Design the carrier that hangs the punches of a plug crimper on its lower jaw. Its datum is 15.8 mm above the jaw pin's axis, in the mid-plane, with x away from the tool's pivot.

The jaw is 12 mm wide, two 2 mm cheeks with 8 mm between them, with its underside at y = −20.2, and tilts up to 6° inside the carrier. The pin is 4 mm, at (0, −15.8). A 4 mm punch plate stands in the middle, between the cheeks, and is held by 6 mm tenons at x = −17.3 and 13.7. A contact comb lies on the rear face, 8 mm behind the mid-plane, located by two 3.1 mm holes at (−12, −15.2) and (8.5, −15.2).

The carrier itself must press the 8P plug's strain relief: 6.6 mm wide at x = −14, tip at y = −0.9, between z = 6.2 and 8, with 200 N. On opening, the lever's heel strikes it at x = −23.5, about 3.5 mm above the pin's axis, with up to 700 N. Yearly need: 50,000.

The jaw has to pass through the middle, so the holder is a U folded from C45 sheet. Between the jaw and the comb's plane there is 2 mm; 0.2 mm of play leaves 1.8 mm for the sheet. The inside bend radius is 2.7 mm, and the floor lies 2.1 mm under the shut jaw, which gives room for the tilt.

The front wall runs up as a tongue and is itself the jacket punch: 200 N on 6.6 × 1.8 mm is only 17 MPa. The rear wall reaches out as a spur 5.7 mm high, whose section carries the heel's 700 N at a mean of about 68 MPa. The heel strikes about 1.4 mm above the spur's middle, and this bending brings the upper edge to about 170 MPa, which C45 bears well. The blow lands only about 3.5 mm above the pin's axis, so it hardly turns the holder.

Notches in the ends of the floor take the plate's tenons, and two half-sheared pegs, 3 mm across and 1 mm high, locate the comb. Both are copper brazed with 0.05 mm gaps. The pin hole is drilled afterwards through the whole set, which is then hardened.

CAD program (OpenSCAD, mm):

```openscad
// Punch holder.

$fn = 96;
eps = 0.01;

SWING = 12;  // of the lever, from open to shut
PLAY = 0.2;  // between faces that pass each other

PIN_X = 36.3;  // the lever's own pin, from the tool's pivot; the jaw pin mirrors it
PIN_Y = 15.8;
HALF = 6;
THROAT = 10.5;
HEEL_TOP = -5;
SPUR_LOW = -16.5;
SPUR_ANGLE = SWING / 2;
SPUR_X = (THROAT - PIN_X) * cos(SPUR_ANGLE) - (HEEL_TOP - PIN_Y) * sin(SPUR_ANGLE);
NEST_X = -14;
NEST_PUNCH = 6.6;
PUNCH_T = 4;
UNDERSIDE = -10;
JACKET_PUNCH_TIP = -0.9;
SHOULDER = UNDERSIDE - 0.8;
HOLDER_SHEET = 1.8;
HOLDER_R = 2.7;  // the least radius that C45 bears
FLOOR = -22.3;
HOLDER_LEFT = NEST_X - NEST_PUNCH / 2;
HOLDER_RIGHT = 13.7;
FRONT_RIGHT = 16;
HOLDER_HALF = HALF + PLAY + HOLDER_SHEET;
HOLDER_FOLD = FLOOR + HOLDER_R;
HOLDER_BACK = FLOOR - HOLDER_SHEET;
HOLDER_REAR = [
    [HOLDER_LEFT, HOLDER_FOLD, 0],
    [HOLDER_LEFT, SPUR_LOW, 1],
    [SPUR_X, SPUR_LOW, 1],
    [SPUR_X, SHOULDER, 1],
    [HOLDER_RIGHT, SHOULDER, 2.5],
    [HOLDER_RIGHT, HOLDER_FOLD, 0]
];
HOLDER_FRONT = [
    [HOLDER_LEFT, HOLDER_FOLD, 0],
    [HOLDER_LEFT, JACKET_PUNCH_TIP, 1],
    [HOLDER_LEFT + NEST_PUNCH, JACKET_PUNCH_TIP, 1],
    [HOLDER_LEFT + NEST_PUNCH, UNDERSIDE, 0.8],
    [13, UNDERSIDE, 2],
    [FRONT_RIGHT, -11.2, 1],
    [FRONT_RIGHT, -19.4, 0.8],
    [HOLDER_RIGHT, HOLDER_FOLD, 0]
];
JAW_HOLE = 4.05;
TENON_L = 6;
PEGS = [[-12, -15.2], [8.5, -15.2]];
PEG_D = 3;
PEG_H = 1;
BRAZE_GAP = 0.05;

function unit(v) = v / norm(v);

// Points of an arc about c, from angle a0 to a1.
function arc(c, r, a0, a1) =
    let (n = max(1, ceil($fn * abs(a1 - a0) / 360)))
    [for (i = [0:n]) let (a = a0 + (a1 - a0) * i / n) c + r * [cos(a), sin(a)]];

// Points of the corner p between its neighbours a and b, rounded to radius r.
function corner(a, p, b, r) =
    r == 0 ? [p] :
    let (
        u = unit(a - p),
        v = unit(b - p),
        m = unit(u + v),
        half_angle = acos(u * m),
        middle = atan2(-m[1], -m[0]),
        sweep = -sign(cross(u, v)) * (90 - half_angle)
    )
    arc(p + m * r / sin(half_angle), r, middle - sweep, middle + sweep);

// A side of the channel, from z upwards, with its corners [x, y, radius] rounded.
module plate(corners, z) {
    n = len(corners);
    xy = [for (c = corners) [c[0], c[1]]];
    translate([0, 0, z])
        linear_extrude(HOLDER_SHEET)
            polygon([
                for (i = [0:n - 1])
                    each corner(xy[(i + n - 1) % n], xy[i], xy[(i + 1) % n], corners[i][2])
            ]);
}

// The back of a channel with its two bends, from x0 to x1.
// Its ends reach into the sides by eps.
module fold(x0, x1, back, half, sheet, radius) {
    outer = radius + sheet;
    y = back + outer;  // centre of the upper bend
    z = half - outer;
    translate([x0, 0, 0])
        rotate([90, 0, 90])
            linear_extrude(x1 - x0)
                polygon(concat(
                    [[y + eps, -half]],
                    arc([y, -z], outer, 270, 180),
                    arc([y, z], outer, 180, 90),
                    [[y + eps, half], [y + eps, half - sheet]],
                    arc([y, z], radius, 90, 180),
                    arc([y, -z], radius, 180, 270),
                    [[y + eps, sheet - half]]
                ));
}

module pegs(z) {
    for (p = PEGS)
        translate([p[0], p[1], z])
            cylinder(d = PEG_D, h = PEG_H + eps);
}

module jaw_hole() {
    translate([0, -PIN_Y, 0])
        cylinder(d = JAW_HOLE, h = 4 * HOLDER_HALF, center = true);
}

module mortises() {
    for (x = [HOLDER_LEFT, HOLDER_RIGHT])
        translate([x, FLOOR, 0])
            cube([
                2 * (TENON_L + BRAZE_GAP),
                2 * (HOLDER_SHEET + eps),
                PUNCH_T + 2 * BRAZE_GAP
            ], center = true);
}

module holder() {
    difference() {
        union() {
            fold(HOLDER_LEFT, HOLDER_RIGHT, HOLDER_BACK, HOLDER_HALF, HOLDER_SHEET, HOLDER_R);
            plate(HOLDER_FRONT, HOLDER_HALF - HOLDER_SHEET);
            plate(HOLDER_REAR, -HOLDER_HALF);
            pegs(-HOLDER_HALF - PEG_H);
        }
        jaw_hole();
        mortises();
        // the pegs are half sheared
        pegs(HOLDER_SHEET - HOLDER_HALF - PEG_H);
    }
}

holder();
```
